At the end of a robot's wrist a hollow tool flange turns in one bearing. This part holds the bearing in and the oil back.

Datum: the wrist body's front face, 104 mm across.

- The bearing's outer ring is 86 mm across and ends 3 mm below the face. It must be clamped endwise.
- The seat's mouth has a recess, 90 mm across, for an O-ring of 86 × 1.5 mm.
- Eight M3 threads, evenly spaced on a 95 mm circle, with the top midway between two of them.
- The flange is 75 mm across here. A lip seal of 75 × 85 × 4 mm runs on it.
- A 4 mm gauge blade marks the zero position at the top of the rim.
- Tools start 16 mm in front of the face.
- Load: 20 kg centred 130 mm ahead of the bearing, so 26 N m, or 200 N of straight pull.
- A bevel gear behind the bearing turns the flange, with up to 110 N m. At its mean radius of 33.5 mm that is 3.3 kN sideways, 57 mm behind the bearing's middle, so 188 N m more. The teeth also push the flange forward with 1,060 N.
- Spatter and dust outside. 400 needed a year.

Clamping, sealing and marking zero all fit in one ring, turned from aluminium tube.

A spigot of 85.92 mm reaches 3 mm into the seat and presses on the bearing's outer ring. The flange behind it starts 0.1 mm clear of the body, so that the screws' pull is sure to reach the bearing. The flange also covers the O-ring.

The lip seal sits in an 85 mm bore, 4.5 mm deep, against a step down to 81 mm. The part stands 6.5 mm proud, and with the M3 heads 9.5 mm, clear of any tool.

Eight screws share the load. With both moments in line, 4 × (26 + 188)/(8 × 0.095) = 1,126 N each, and (1,060 + 200)/8 = 158 N from straight pull, so 1.3 kN at worst. An M3 of class 8.8 clamps with about 2 kN at 1.2 N m. Eight are enough, but they must be tightened to that torque.

A notch 4 mm wide and 2 mm deep in the rim takes the gauge blade. The ring is anodised against wear and dirt.

CAD program (OpenSCAD, mm):

```openscad
/* J6 cap, for the wrist's last axis. z = 0 is the wrist body's front face, z points forward to the tool, and y points to the top. */

$fn = 360;

eps = 0.1;
LEAD_IN = 0.5;
EASY = 0.08;
NOTCH = 4;  // each axis is mastered with a gauge blade, which enters a notch in both of its links at zero
CLEARANCE = 3.4;  // M3
NOSE = 104;
J6_BEARING = [70, 86, 8];
J6_CAP_CIRCLE = 95;

back = -3;
flange = 0.1;
front = 6.5;
lip = 2;
spigot_r = (J6_BEARING[1] - EASY) / 2;
bore_r = 81 / 2;
recess_r = 85 / 2;

// The (radius, z) corners of a turned piece; its square outside edges are chamfered.
module half_section() {
    polygon([
        [spigot_r - LEAD_IN, back], [spigot_r, back + LEAD_IN],
        [spigot_r, flange],
        [NOSE / 2 - LEAD_IN, flange], [NOSE / 2, flange + LEAD_IN],
        [NOSE / 2, front - LEAD_IN], [NOSE / 2 - LEAD_IN, front],
        [recess_r + LEAD_IN, front], [recess_r, front - LEAD_IN],
        [recess_r, lip],
        [bore_r + LEAD_IN, lip], [bore_r, lip - LEAD_IN],
        [bore_r, back + LEAD_IN], [bore_r + LEAD_IN, back]
    ]);
}

// A mastering notch, from that radius out through the rim of a face.
module zero_notch(z, radius, angle, depth = 3) {
    rotate([0, 0, angle])
        translate([0, 0, z - depth])
            linear_extrude(depth + eps)
                hull()
                    for (r = [radius, radius + 2 * NOTCH])
                        translate([r, 0]) circle(d = NOTCH);
}

module bolt_circle(z, diameter, count, start, d, depth) {
    for (k = [0 : count - 1])
        rotate([0, 0, start + 360 * k / count])
            translate([diameter / 2, 0, z - depth])
                cylinder(d = d, h = depth + eps);
}

difference() {
    rotate_extrude() half_section();
    bolt_circle(front, J6_CAP_CIRCLE, 8, 22.5, CLEARANCE, 7);
    zero_notch(front, J6_CAP_CIRCLE / 2, 90, 2);
}
```
